- Clamps a neutral wire to a flat copper strap in an outdoor meter box; up to 125 A.
- Wire: stranded copper, 6 AWG to 1/0 AWG (4.7 to 9.5 mm across), parallel to the strap. It arrives from above at one terminal and from below at another. It is tightened from the front with 5.6 N·m.
- Datum: the strap's front face, at the terminal's fixing hole.
- The strap is 17 mm wide and 3 mm thick. An M5 screw comes through from behind and reaches 7.8 mm in front of the datum.
- Two pegs, 3 mm across and 1.2 mm high, stand on the strap at (4.8, 4.8) and (-4.8, -4.8) mm, to stop rotation.
- For fitting and service, strap and terminals slide lengthwise through a notch 18 mm wide that reaches 24.5 mm in front of the datum.
- Tinned copper alongside, damp air.
- 40,000 a year.

The notch limits the lug to a plain block, 16 x 16 x 24 mm. That leaves 1 mm at each side and 0.5 mm in front. A block this simple is sawn from extruded square bar, then drilled and tapped in a jig.

From the strap forward:

1. **Floor, 8.3 mm.** It is tapped M5, and the fixing screw ends 0.5 mm short of the wire's bore.
2. **Bore, 10.5 mm.** It takes 1/0 AWG and runs right through, so the wire can enter from above or below.
3. **Set screw, M10 x 1.** It has 5.2 mm of thread above the bore, about five turns. It presses with about 5.6 / (0.2 x 0.010) = 2,800 N, and the bore's side walls carry 2,800 / (5.5 x 16) = 32 MPa.

Two blind holes, 3.2 mm across and 2 mm deep, fit over the pegs. The pegs are 13.6 mm apart, so the torque puts 5.6 / 0.0136 = 410 N on each, or 410 / (3 x 1.2) = 114 MPa on the hole's wall. 6061-T6 bears that. Tin protects the joints with copper.

The model, in OpenSCAD:

```openscad
// Neutral lug.

$fn = 96;

LUG_BORE = 10.5;
LUG_SCREW = 10;
NEUTRAL_LUG = 16;
NEUTRAL_LUG_H = 24;
FLOOR = 8.3;
PEG_OFF = 4.8;
PEG_HOLE = 3.2;
PEG_HOLE_DEEP = 2;
eps = 0.01;

module lug() {
    difference() {
        translate([-NEUTRAL_LUG / 2, -NEUTRAL_LUG / 2, 0])
            cube([NEUTRAL_LUG, NEUTRAL_LUG, NEUTRAL_LUG_H]);

        translate([0, 0, FLOOR + LUG_BORE / 2]) {
            rotate([90, 0, 0])
                cylinder(d = LUG_BORE, h = NEUTRAL_LUG + 2 * eps, center = true);
            cylinder(d = LUG_SCREW, h = NEUTRAL_LUG_H);
            translate([0, 0, -NEUTRAL_LUG_H])
                cylinder(d = 5, h = NEUTRAL_LUG_H);
        }

        for (p = [PEG_OFF, -PEG_OFF])
            translate([p, p, -eps])
                cylinder(d = PEG_HOLE, h = PEG_HOLE_DEEP + eps);
    }
}

lug();
```
